- Seats a control-surface servo in a foam wing or fin, so that it can be changed without cutting foam. Three on each aircraft, 1,800 a year.
- Datum: end of the servo's output shaft. The servo lies on its side.
- Servo: 31.1 mm along the shaft, 4 mm of which stand out of the case, 28.5 mm long, 13 mm thick. The shaft is 7.5 mm off the middle of the 28.5 mm. Its two lugs span 40 mm, are 2 mm thick, and have their outer face 10 mm below the shaft's end.
- The servo's arm, 17 mm long, swings out through a flat lid, which takes four 2.2 mm tapping screws.
- The lead leaves at the end away from the shaft.
- The holder is glued into a foam pocket. Holder and lid together may be 18 mm deep.
- The push rod pulls and pushes with up to 22 N, along the servo's 28.5 mm length.

Foam can't hold screws or take 22 N on a servo's small lugs. A tray of moulded ABS, 40 x 48 mm, spreads that force over its glued walls.

The inside is 13.2 mm deep for the 13 mm servo. With a 1.5 mm floor the tray is 14.7 mm deep, which leaves room for a lid within the 18 mm.

Four posts do two jobs. They take the lid's screws, and they box the servo in: they stand 0.25 mm from each end of its case, so the rod's force goes straight into them. The lugs rest behind the front pair with 0.2 mm of play. The servo therefore needs no screws of its own, only a pad of double-sided tape under the lid to take up its play: the 0.5 mm that it could shift between the posts would leave the control surface loose.

The posts are 5.4 mm thick and would sink as they cool, so they are cored from the back as far as the pilot holes. Walls are 1.4 mm at the floor and, with 0.6 degrees of draft on both faces, 1.1 mm at the rim. A 5 mm notch in the end wall lets the lead out.

CAD program (CadQuery, mm):

```python
"""Servo holder. Its posts box the servo in and take the lid's screws.

The origin is the middle of the rim, where the lid lies; z runs in toward the floor. The end of the servo's shaft is at x = 13.3, z = 6.5, and 7.5 to one side in y.
"""

import math
import cadquery as cq

SIDES = (1, -1)
DRAFT = 1  # degrees, in the lead's notch; the other faces have 0.5 or 0.6
HOLDER, HOLDER_X, HOLDER_SCREWS, LID = (40, 48, 14.7), -13.3, (-26, -7.1, 17.2), 1.5
PILOT = 1.7
PILOT_DEPTH = 6


def toward_rim(z):
    """A workplane at height z that faces the rim."""
    return cq.Workplane(cq.Plane(origin=(0, 0, z), xDir=(1, 0, 0), normal=(0, 0, -1)))


def tray(length, width, depth, wall=1.4):
    """An open box, its rim on z = 0."""
    outside = cq.Sketch().rect(length, width).vertices().fillet(3)
    inside = cq.Sketch().rect(length - 2 * wall, width - 2 * wall).vertices().fillet(1.2)
    pocket = toward_rim(depth - LID).placeSketch(inside).extrude(depth, taper=-0.6)
    return toward_rim(depth).placeSketch(outside).extrude(depth, taper=0.6).cut(pocket)


HOLDER_POSTS = [(x - HOLDER_X, k * HOLDER_SCREWS[2]) for x in HOLDER_SCREWS[:2] for k in SIDES]


def post_pilots(posts):
    """For a lid's screws."""
    return toward_rim(PILOT_DEPTH).pushPoints(posts).circle((PILOT - 0.1) / 2).extrude(PILOT_DEPTH + 1, taper=-0.5)


def post_cores(posts, depth):
    """They hollow the posts from the back, down to the pilot holes."""
    return (
        cq.Workplane("XY", origin=(0, 0, PILOT_DEPTH))
        .pushPoints(posts)
        .circle(2.6 / 2)
        .extrude(depth, taper=-0.5)
    )


length, width, depth = HOLDER
posts = toward_rim(depth - LID).pushPoints(HOLDER_POSTS).circle(5.4 / 2).extrude(depth - LID, taper=0.6)

# for the lead
notch_top = depth - 4
notch_rim = 2.5 + (notch_top + 1) * math.tan(math.radians(DRAFT))  # half the width, at z = -1
notch = (
    cq.Workplane("YZ", origin=(-length / 2 - 1, 0, 0))
    .polyline([(-notch_rim, -1), (notch_rim, -1), (2.5, notch_top), (-2.5, notch_top)])
    .close()
    .extrude(4)
)

result = (
    tray(length, width, depth)
    .union(posts)
    .cut(post_pilots(HOLDER_POSTS))
    .cut(post_cores(HOLDER_POSTS, depth))
    .cut(notch)
)
```
